- Carries one end of a 3.2 kg camera on an optical bench. The same piece must serve front and rear; four per turret, 160 a year.
- Datum: the camera's centre line and the bench's top.
- Camera: underside at height 8, body 96 wide, M5 threads at ±22. Its two feet are 100 apart.
- Bench: takes M5 threads and a 4 mm dowel on the centre line.
- The next camera's centre line is 156 away, with the same feet.
- Aim must correct by 5 mrad in pitch and yaw, from above, with the camera in place.
- Yaw uses a bought eccentric spacer: round stub 7.1, throw 0.8, for M5.
- The bench tilts from -10 to +90 degrees. Stray light must be kept down.

Only 8 mm lie between camera and bench. I use a 7 mm bar that stands 1 mm off the bench, which leaves room to tilt. It is milled from 6061 and painted black.

Every adjuster has to be outside the camera's 96 mm body: M5 jack threads at ±55 and slots for the foot screws at ±65. The bar is 146 long and misses its neighbour by 10. At the front, washers fill the gap and a 4.1 hole turns on the dowel. At the rear, the jacks set pitch and the eccentric, in a 7.2 wide slot, sets yaw. 0.8 mm over 100 is 8 mrad each way.

The camera's screws are countersunk from below. A foot screw at 1 N m pulls about 1 kN, 10 mm outside its jack, and bends the bar with 10 N m. Counting only the 12.8 mm left beside a countersink, that is 96 MPa. The aim is checked again after locking.

The model, in CadQuery:

```python
"""Camera foot. z = 0 is its underside, 1 mm above the bench's top; x = 0 is the camera's centre line."""

import cadquery as cq

CLEAR = {3: 3.4, 4: 4.5, 5: 5.5, 6: 6.6, 8: 9.0, 10: 11.0}  # ISO 273 medium


def both(*points):
    """Each point and its mirror image across x = 0."""
    return [(side * x, y) for x, y in points for side in (1, -1)]


FOOT_W = 24
FOOT_T = 7
FOOT_SCREW_X = 22
JACK_TO_SCREW = 10
FOOT_SLOT = (9, 7.2)
CAMERA_JACK_X = 55


def countersunk(places, size):
    """For ISO 10642 heads."""
    head = 2.24 * size
    return places.cskHole(CLEAR[size], head, 90)


def sensor_foot(jack_x):
    """A bar across a sensor's underside, for its front or its rear."""
    foot = (
        cq.Workplane("XY")
        .box(2 * (jack_x + JACK_TO_SCREW + 8), FOOT_W, FOOT_T, centered=(True, True, False))
        .edges("|Z")
        .fillet(4)
        .faces(">Z")
        .workplane()
        .pushPoints(both((jack_x + JACK_TO_SCREW, 0)))
        .slot2D(*FOOT_SLOT, angle=90)
        .cutThruAll()
    )
    foot = countersunk(foot.faces("<Z").workplane().pushPoints(both((FOOT_SCREW_X, 0))), 5)
    return (
        foot.faces(">Z")
        .workplane()
        .pushPoints(both((jack_x, 0)))
        .hole(5)  # M5
        .faces(">Z")
        .workplane()
        .hole(4.1)
    )


result = sensor_foot(CAMERA_JACK_X)
```
